This shaft carries a climbing pinion of a tote robot and slides 50 mm outward to reach the rack. Positions are in mm from the robot's middle with the shaft parked.

- Drive: a fixed square bore of 13, its corners cut at 16.2 across, from 51 to 70. It must drive at both ends of travel. Inward of 51 the drive is bored out round to 17, and the other side's like shaft, when parked, ends 1 mm short of the middle.
- A bearing 17 x 30 x 7, at 73 to 80, pushes the shaft both ways.
- The shaft slides in two bushes of bore 20. While the robot climbs they stand at 136 to 156 and 230 to 250.
- A free wheel's bearing, bore 17, sits at 290 to 297.
- Against it lies the pinion: bore 17, keyway 5 wide, from 297 to 318. Its pitch radius is 30, its pressure angle 20°. It must come off for service.
- Load when out: 667 N across the pinion's middle (310 parked), about 500 N at right angles to it, and up to 67 Nm.
- Yearly need: 1,000.

Bending settles the material. With the shaft out, both loads act up to 110 mm beyond the last bush: √(667² + 500²) x 0.11 = 92 Nm. On a 19.96 mm shaft that is 117 MPa, reversed at every turn, so I use tempered 42CrMo4. Those 667 N answer to only 20 Nm. If one pinion ever takes the whole 67 Nm, its teeth push with 67 / 0.03 / cos 20° = 2,377 N. That bends the shaft with 261 Nm, or 335 MPa, still under half of the 750 MPa at which this steel yields.

The shaft is turned against the tailstock. Its thick part runs from 80 to 290, and the two shoulders locate both bearings. A circlip holds the pushing bearing from the inner side. An M6 thread in the end clamps pinion and free wheel's bearing against the outer shoulder. The end stops at 317.5, so that the screw's washer presses on the pinion.

The mill then cuts the square and an 18 mm keyway. The square is 12.9 across and runs from 1 to 70.5, so with the shaft fully out it still fills nearly all of the drive's 19 mm. At 67 Nm it sees 67,000 / (0.208 x 12.9³) = 150 MPa in shear.

CAD program (OpenSCAD, mm):

```openscad
// Pinion shaft.

$fn = 96;
eps = 0.01;

PITCH = 1;  // M6, metric coarse thread
TIGHT = 0.01;  // a ball bearing's seat is so much under size (M7), and its journal so much over (k5)
FORK_BEARING = [17, 30, 7];
CIRCLIP = [16.2, 1];  // DIN 471 groove for a 17 mm shaft: floor, and the ring's thickness
KEY_DEPTH = 3;  // DIN 6885: 5 mm wide keyway in the shaft
CROSS_HALF = 70;
SQUARE = 13;
SQUARE_PLAY = 0.1;
SQUARE_D = 16;
PINION_SHAFT_D = 20;
PINION_BORE = 17;
FORK_Y = 73;
PINION_W = 20;
PINION_HUB_L = 3;
PINION_RECESS = 2;
COUNTER_Y = 290;
PINION_Y = COUNTER_Y + FORK_BEARING[2] + PINION_HUB_L;

PINION_END = PINION_Y + PINION_W - PINION_RECESS;
SQUARE_END = CROSS_HALF + 0.5;
PINION_KEY_Y = PINION_Y + 7;
PINION_KEY_L = 18;

// Blind thread, down from the origin; the core hole runs three pitches deeper.
module tapped(d, depth) {
    translate([0, 0, -depth])
        cylinder(d = d, h = depth + eps);
    translate([0, 0, -depth - 3 * PITCH])
        cylinder(d = d - PITCH, h = depth + 3 * PITCH + eps);
}

// A closed keyway in a shaft, toward +x.
module keyseat(width, length, shaft, z) {
    translate([shaft / 2 - KEY_DEPTH, 0, z])
        rotate([0, 90, 0])
            linear_extrude(width)
                hull()
                    for (side = [-1, 1])
                        translate([side * (length - width) / 2, 0])
                            circle(d = width);
}

// Profile points of a circlip groove on a shaft d, up to its floor's far end;
// the ring's loaded face lies at z + its thickness.
function groove(d, z) = [
    [d / 2, z - 0.1],
    [CIRCLIP[0] / 2, z - 0.1],
    [CIRCLIP[0] / 2, z + CIRCLIP[1]]
];

// The square end, its corners rounded to SQUARE_D and chamfered at the tip.
module square_end() {
    intersection() {
        rotate_extrude()
            polygon([
                [0, 1],
                [SQUARE_D / 2 - 2, 1],
                [SQUARE_D / 2, 3],
                [SQUARE_D / 2, SQUARE_END + eps],
                [0, SQUARE_END + eps]
            ]);
        linear_extrude(SQUARE_END + 1)
            square(SQUARE - SQUARE_PLAY, center = true);
    }
}

module round_shaft() {
    r = PINION_SHAFT_D / 2 - 0.02;
    seat = FORK_BEARING[0] / 2 + TIGHT / 2;
    end = PINION_END - 0.5;
    shoulder = FORK_Y + FORK_BEARING[2];
    nose = PINION_BORE / 2 - 0.01;
    hub = PINION_Y - PINION_HUB_L;

    rotate_extrude()
        polygon(concat(
            [[0, SQUARE_END], [FORK_BEARING[0] / 2, SQUARE_END]],
            groove(FORK_BEARING[0], FORK_Y - CIRCLIP[1]),
            [
                [seat, FORK_Y],
                [seat, shoulder],
                [r - 0.5, shoulder],
                [r, shoulder + 0.5],
                [r, COUNTER_Y],
                [seat, COUNTER_Y],
                [seat, hub],
                [nose, hub],
                [nose, end - 0.5],
                [nose - 0.5, end],
                [0, end]
            ]
        ));
}

difference() {
    union() {
        square_end();
        round_shaft();
    }
    keyseat(5, PINION_KEY_L, PINION_BORE, PINION_KEY_Y);
    translate([0, 0, PINION_END - 0.5])
        tapped(6, 13);
}
```
